- Lower cross member of a crib's end panel: it keeps two posts apart and carries the feet of five upright bars.
- Datum: the panel's middle, at the level of the bars' feet.
- Post edges at 295 mm to each side. The posts are 20 mm thick and can take a joint 18.5 mm deep. A hole for a cross screw passes through each post 48 mm below the datum.
- Bars 20 wide x 12 mm thick, at 0, 100 and 200 mm to each side. The lowest 16 mm of each is to be held.
- The mattress lies against the panel, so nothing may stand in beyond the posts' inner faces.
- Load: 125 N sideways from the foot of a pushed bar.
- Dry, heated rooms. 12,000 a year, two per crib.

With the mattress against it, the rail has to stay flush with the posts, so it is 20 mm thick. I make it 36 mm high: the bars sit 16 mm deep and 20 mm of solid wood remains under them. The 12.2 mm wide mortises leave 3.9 mm cheeks.

The brief's five bars would leave gaps of 80 mm, and of 85 mm next to the posts. A cot may have about 60 mm at most, or a child's body slips through and its head is caught. So I depart from the brief's places and give the rail mortises for seven bars at 76 mm pitch; that leaves gaps of 56 and 57 mm. I ask the designer of the member that holds their tops for the same seven places, at 0, 76, 152 and 228 mm to each side. Each panel takes two more bars.

The body is 590 mm long. At each end a tenon 24 high, 8 thick and 18 mm long enters the post, 0.5 mm short of the joint's floor so that the shoulder closes.

The tenon is the weakest section. With the ends held fast, a bar 76 mm off the middle loads the nearer tenon most: 125 N x 219 x 371² / 590² = 10.8 N·m, which gives 42 MPa on 24 x 8 mm; cherry bears about 85 MPa. A pushed bar also twists the rail, and that has to be proved by a load test.

It is sawn from moulded cherry with 3 mm edges, tenoned and mortised on the router, stained and lacquered.

The model, in OpenSCAD:

```openscad
// End rail. The origin is the middle of the rail, 2 mm below the datum at the bars' feet.

$fn = 96;

THICK = 20;
EDGE_R = 3;
POST_W = 40;
RAIL_H = 36;
SLAT_W = 20;
SLAT_R = 3.5;
LONG_SLAT_T = 12;
FIT = 0.1;                      // glue line, a side
SLAT_IN = 16;
TENON_W = 24;
TENON_T = 8;
TENON_L = 18;
MORTISE_R = SLAT_R + FIT;
POST_Y = 315;
PITCH = 76;                     // gaps of 56, and of 57 next to the posts, under a cot's 60
END_SLATS = 7;
END_RAIL_L = 2 * POST_Y - POST_W;
END_XS = [for (i = [0 : END_SLATS - 1]) PITCH * (i - (END_SLATS - 1) / 2)];
eps = 0.01;

module rounded_rect(size, r) {
    offset(r = r)
        square([size[0] - 2 * r, size[1] - 2 * r], center = true);
}

// A row of round-cornered mortises, sunk into the face at z = 0.
module mortises(xs, width, thick, depth) {
    for (x = xs)
        translate([x, 0, -depth])
            linear_extrude(height = depth + eps)
                rounded_rect([width + 2 * FIT, thick + 2 * FIT], MORTISE_R);
}

// A rail along x with its mortises upward.
module rail(length, slat_xs, slat_t) {
    difference() {
        rotate([90, 0, 90])
            linear_extrude(height = length, center = true)
                rounded_rect([THICK, RAIL_H], EDGE_R);
        translate([0, 0, RAIL_H / 2])
            mortises(slat_xs, SLAT_W, slat_t, SLAT_IN);
    }
}

module tenons() {
    for (side = [0, 1])
        mirror([side, 0, 0])
            translate([END_RAIL_L / 2 - eps, -TENON_T / 2, -TENON_W / 2])
                cube([TENON_L + eps, TENON_T, TENON_W]);
}

union() {
    rail(END_RAIL_L, END_XS, LONG_SLAT_T);
    tenons();
}
```
